- Closes the top of the oil cylinder that releases the tool in a machining spindle.
- Datum: top face of the cylinder and its axis; up is plus.
- Cylinder: bore 110 mm, outside 140 mm, four M6 class 12.9 screws on a 126 mm circle that come down from above.
- Piston at rest: its top face is at -11 mm, with a 44 mm boss up to -10.
- A 29.9 mm piston rod rises through the middle to +16 mm. It carries its own O-ring at +10, which travels down 12.5 mm and must stay sealed.
- Oil at 24 bar enters from above by an M8 fitting.
- A rotary water union sits on top, above the rod, on two M5 screws on a 70 mm circle.
- Splash water outside. Yearly need: 30.

The O-ring faces are round and share one axis, so the cap is turned from 6061-T6 bar, then drilled and anodised against splash water.

A 10 mm spigot enters the 110 mm bore with 0.04 mm play. Its groove, 4 mm wide with a 105 mm root, squeezes a 3 mm O-ring by 0.5 mm. The spigot ends at -10, level with the piston's boss, which leaves 1 mm over the rest of the piston for oil to spread.

The flange is 18 mm thick, so the 30 mm bore is 28 mm long in all. The rod's seal runs from +10 to -2.5 and never leaves it. The rod's end stays 2 mm below the union's seat.

Oil pushes with 2.4 x π/4 x (110² - 30²) = 21 kN. Each of the four screws takes 5.3 kN, or about 263 MPa. The oil port stands 48 mm off the axis, clear of the union.

The model, in build123d:

```python
"""Top cap. The cylinder's top face, the brief's datum, lies at z = 222 here; the cylinder's axis is the z axis, and up is plus."""

import math
from build123d import *

CARRIAGE_X = 930
C_ANGLE = 20
PILOT_PLAY = 0.04
PITCH = {4: 0.7, 5: 0.8, 6: 1, 8: 1.25, 10: 1.5, 12: 1.75, 16: 2, 20: 2.5, 24: 3}
CLEARANCE = {4: 4.5, 5: 5.5, 6: 6.6, 8: 9, 10: 11, 12: 13.5, 16: 17.5}
CLINCH_HOLE = 6.4
WASHER = (6.4, 18, 1.6)  # ISO 7093: bore, outside, thickness; this cap's screws have none
RAIL_45 = dict(w=45, h=38, screw="M12x35", grip=21, pitch=105, block=(120, 140, 60), holes=(80, 100), thread=12)
RAIL_35 = dict(w=34, h=29, screw="M8x30", grip=17, pitch=80, block=(100, 112, 48), holes=(62, 82), thread=10)
PAD_H = 25
Z_PAD = 50
GUIDE_H = RAIL_45["block"][2]
BRIDGE_Y = (3283, 3700)
PLATE_BACK = BRIDGE_Y[0] - PAD_H - GUIDE_H
PLATE_T = 39
PLATE_FRONT = PLATE_BACK - PLATE_T
RAM_HALF = 150
RAM_Y = PLATE_FRONT - RAIL_35["block"][2] - Z_PAD - RAM_HALF
HUB_Z = 1705
B_DROP = 347
SPINDLE_OFFSET = 145
REAR_CAP_TOP, CYLINDER_D, CYLINDER_TOP, PISTON_D, TOP_CAP_TOP, CYLINDER_PCD = 118, 140, 222, 110, 240, 126
PISTON_Z = (196, 212)
Z = Vector(0, 0, 1)
HERE, CUT = Location(), Mode.SUBTRACT
ON_BASE = (Align.CENTER, Align.CENTER, Align.MIN)


def stand(point, up=Z, along=None):
    return Location(Plane(origin=point, x_dir=along, z_dir=up))


def span(middle, size):
    return middle - size / 2, middle + size / 2


def circle(pcd, count, z, start=0):
    turns = [math.radians(start + 360 * k / count) for k in range(count)]
    return [(pcd / 2 * math.cos(a), pcd / 2 * math.sin(a), z) for a in turns]


def rods(points, way, d, length, mode=Mode.ADD):
    with Locations(*[stand(p, way) for p in points]):
        Cylinder(d / 2, length, align=ON_BASE, mode=mode)


def outline(plane, points):
    """A closed polygon, drawn either way round; a point's third number rounds that corner."""
    if sum(a[0] * b[1] - a[1] * b[0] for a, b in zip(points, [*points[1:], points[0]])) < 0:
        points = points[::-1]
    with BuildSketch() as shape:
        Polygon(*[p[:2] for p in points], align=None)
        for u, v, radius in [p for p in points if len(p) == 3 and p[2]]:
            fillet(shape.vertices().sort_by_distance((u, v, 0))[0], radius)
    return plane * shape.sketch


def turned(*points):
    """Revolves (diameter, z) points about z; a point's third number chamfers that corner."""
    corners = [Vector(p[0] / 2, p[1]) for p in points]
    profile = []
    for k, (p, corner) in enumerate(zip(points, corners)):
        ends = (corners[k - 1], corners[(k + 1) % len(corners)])
        profile += [corner + (end - corner).normalized() * p[2] for end in ends] if len(p) == 3 else [corner]
    revolve(outline(Plane.XZ, [(p.X, p.Y) for p in profile]), Axis.Z)


def blind_holes(points, way, d, depth, core=None, beyond=0):
    """Holes that end in a drill's point; a thread goes on as its core hole."""
    core = core or d
    with BuildPart() as drill:
        turned((0, 0), (d, 0), (d, depth), *([(core, depth), (core, depth + beyond)] if beyond else []), (0, depth + beyond + 0.3 * core))
    with Locations(*[stand(p, way) for p in points]):
        add(drill.part, mode=CUT)


def blind_threads(points, way, d, depth):
    blind_holes(points, way, d, depth, round(d - PITCH[d], 1), 2 * PITCH[d])


def mirrored(v):
    return Vector(-v.X, v.Y, v.Z)


def heading(frame, way):
    return (frame * Pos(way)).position - frame.position


class Screws:
    """Screws of one size. points: where the heads bear; way: out of the work; grip: what they pass before their thread;
    frames: where the pattern stands in the machine; both: it is repeated on the left side; nut: the piece that lies
    behind the grip and a sheet of that thickness. All are class 12.9 or stainless, and set in thread-locker."""

    seats = {}

    def __init__(self, size, points, way, grip, frames=(HERE,), both=False, head="Screw", nut=None, sheet=0, washer=False):
        self.d, self.length = (int(n) for n in size[1:].split("x"))
        self.points, self.way, self.grip, self.sheet, self.copies, self.nuts, self.washers = [Vector(p) for p in points], way, grip, sheet, [], [], []
        places = [((f * Pos(p)).position, heading(f, way)) for f in frames for p in self.points]
        for point, out in places + [(mirrored(p), mirrored(w)) for p, w in places if both]:
            self.copies.append(self.listed(f"{head} {size}", point + out * WASHER[2] * washer, out))
            if washer:
                self.washers.append(self.listed(f"Large washer M{self.d}", point, out))
            if nut:
                self.nuts.append(self.listed(f"{nut} M{self.d}", point - out * (grip + sheet), -out))

    def listed(self, piece, point, out):
        self.seats.setdefault(piece, []).append(stand(point, out))
        return f"{piece}-{len(self.seats[piece])}", out

    def seen(self, frame, depth):
        """The pattern in another piece's coordinates, so deep under the heads, and the way in."""
        return [(frame * Pos(p - self.way * depth)).position for p in self.points], heading(frame, -self.way)

    def threads(self, depth=None, frame=HERE):
        points, way = self.seen(frame, self.grip)
        return [thread(self.d, p, p + way * (depth or self.length - self.grip + 3)) for p in points]


def thread(d, start, end, male=False, pitch=None):
    return {"male": male, "d": d, "pitch": pitch or PITCH[d], "from": list(start), "to": list(end)}


def clear(*sets, frame=HERE):
    for s in sets:
        rods(*s.seen(frame, 0), CLEARANCE[s.d], s.grip, CUT)
        if s.sheet:
            rods(*s.seen(frame, s.grip), CLINCH_HOLE, s.sheet, CUT)


def tapped_blind(*sets, frame=HERE):
    for s in sets:
        blind_threads(*s.seen(frame, s.grip), s.d, math.ceil(s.length - s.grip + 1.5 * PITCH[s.d]))


CARRIAGE = Pos(CARRIAGE_X, 0, 0)
RAM = CARRIAGE * Pos(0, RAM_Y, 0)
C_JOINT = RAM * Pos(0, 0, HUB_Z)
HEAD = C_JOINT * Rot(0, 0, C_ANGLE)
SPINDLE = HEAD * Pos(0, -SPINDLE_OFFSET, -B_DROP)
CYLINDER_SCREWS = Screws("M6x130", circle(CYLINDER_PCD, 4, TOP_CAP_TOP, 45), Z, TOP_CAP_TOP - REAR_CAP_TOP, [SPINDLE])
UNION_SCREWS = Screws("M5x12", circle(70, 2, TOP_CAP_TOP + 5), Z, 5, [SPINDLE])


def groove(outside, root, z):
    return [(outside, z[0]), (root, z[0]), (root, z[1]), (outside, z[1])]


RELEASE_PORT = (0, 48)

spigot = PISTON_D - PILOT_PLAY
with BuildPart() as cap:
    turned((30, PISTON_Z[1], 1), (spigot, PISTON_Z[1], 0.5), *groove(spigot, PISTON_D - 5, span(CYLINDER_TOP - 5, 4)), (spigot, CYLINDER_TOP),
           (CYLINDER_D, CYLINDER_TOP, 0.5), (CYLINDER_D, TOP_CAP_TOP, 1), (30, TOP_CAP_TOP, 0.5))
    clear(CYLINDER_SCREWS)
    tapped_blind(UNION_SCREWS)
    rods([(*RELEASE_PORT, PISTON_Z[1])], Z, 6.8, TOP_CAP_TOP - PISTON_Z[1], CUT)
    rods([(*RELEASE_PORT, TOP_CAP_TOP)], -Z, 8, 10, CUT)

result = cap.part
```
